- Job: the mouth of a hose retractor on a robot's forearm. A hose runs out and in through it and may leave in any direction. It also holds the front end of the return spring.
- Datum: the inner face of the housing's front wall; forward is positive.
- Housing: a 96 mm round opening runs from 0 to 55 mm, the end of its neck. Behind the wall the room is 114 mm square. The housing closes round the part in two halves.
- Spring: 84 mm outside, 5 mm wire. Its front end stands at 51 mm and pushes forward with up to 433 N.
- Hose: 70 mm outside, corrugated, moving up to 650 mm.
- Dry indoor hall.
- Quantity: 60 a year.

The part is held by its own shape, with no screws. Behind the wall it has a collar, 108 mm across and 5 mm thick. In front of the neck it widens to 112 mm. Between them a 95.6 mm sleeve lies in the 96 mm opening with 0.3 mm of end play, so closing the two halves traps it.

The spring enters an 87 mm pocket, 56 mm deep, and stands on a shoulder that narrows to 76 mm. There 433 N on about 1,000 mm² is 0.4 MPa. The collar passes the force to the wall at 0.2 MPa. The sleeve's wall is 4.3 mm.

The 76 mm throat leaves 3 mm round the hose. From there the mouth opens in steps of growing slope: 84 mm at 12 mm from the throat, 104 at 30 and 138 at 44. The hose bends over it gradually in every direction.

Laser-sintered PA12 slides well against the hose, and 60 pieces a year do not justify a mould.

The model, in build123d:

```python
"""Trumpet. Its axis is z, with forward as +z; the inner face of the housing's front wall, the brief's datum, lies at z = 785."""

from build123d import *

def sleeve(outer, bore, start, end, edge=0.0):
    """Half section of a ring or a rod: (diameter, z, chamfer) for each corner."""
    inner = edge if bore else 0
    return [(bore, start, inner), (outer, start, edge), (outer, end, edge), (bore, end, inner)]


HERE = Location()
SHELL_WALL = 5
SHELL_END = 790
SHELL_NECK = (116, 840)
SPRING_D = 84
SPRING_TO = 836
SPRING_POCKET = SPRING_D + 3
TRUMPET_FROM = 780
TRUMPET = [(76, SPRING_TO), (SPRING_POCKET, SPRING_TO), (SPRING_POCKET, TRUMPET_FROM, 2), (108, TRUMPET_FROM), (108, SHELL_END - SHELL_WALL), (95.6, SHELL_END - SHELL_WALL), (95.6, SHELL_NECK[1] + 0.3), (112, SHELL_NECK[1] + 0.3),
           (120, 858), (146, 872), (148, 880), (138, 882), (104, 868), (84, 850), (76, SPRING_TO + 2)]


def outline(section):
    """A half section as (radius, z) corners, with its chamfers drawn out."""
    points = [Vector(corner[0] / 2, corner[1]) for corner in section]
    out = []
    for k, (corner, here) in enumerate(zip(section, points)):
        if len(corner) > 2 and corner[2]:
            out += [here + (other - here).normalized() * corner[2] for other in (points[k - 1], points[(k + 1) % len(points)])]
        else:
            out.append(here)
    return [(p.X, p.Y) for p in out]


def turn(section, at=HERE, mode=Mode.ADD):
    """Revolves a half section about the z of `at`."""
    face = Face(Wire.make_polygon([(r, 0, z) for r, z in outline(section)]))
    revolve(face.moved(at), Axis.Z.located(at), mode=mode)


def groove(root, start, end):
    turn(sleeve(root + 40, root, start, end), mode=Mode.SUBTRACT)


def hole_section(hole):
    """A drilled hole ends in the drill's point; under a thread or a reamed length the core hole runs on."""
    if hole.kind == "counterbore":
        return sleeve(hole.d, 0, -hole.depth, 0)
    d, depth = core_hole(hole)
    step = [(d, -hole.depth), (hole.d, -hole.depth)] if d != hole.d else []
    mouth = [(hole.d, (hole.d - hole.sink) / 2), (hole.sink, 0)] if hole.sink else [(hole.d, 0)]
    return [(0, -depth - 0.3 * d), (d, -depth), *step, *mouth, (0, 0)]


def core_hole(hole):
    """Diameter and depth of what is drilled first."""
    if hole.kind == "tap":
        return hole.d - hole.pitch, hole.depth + 3 * hole.pitch
    if hole.kind == "ream":
        return round(hole.d) - 0.25, hole.depth + 0.5
    return hole.d, hole.depth


def cut_all(sections):
    tools = [Solid.revolve(Face(Wire.make_polygon([(r, 0, z) for r, z in outline(section)])), 360, Axis.Z).moved(at) for section, at in sections]
    add(tools, mode=Mode.SUBTRACT)


def drill(holes):
    cut_all((hole_section(hole), hole.at) for hole in holes)


section = TRUMPET
holes = ()
grooves = ()

with BuildPart() as piece:
    turn(section)
    for size in grooves:
        groove(*size)
    if holes:
        drill(holes)

result = piece.part
```
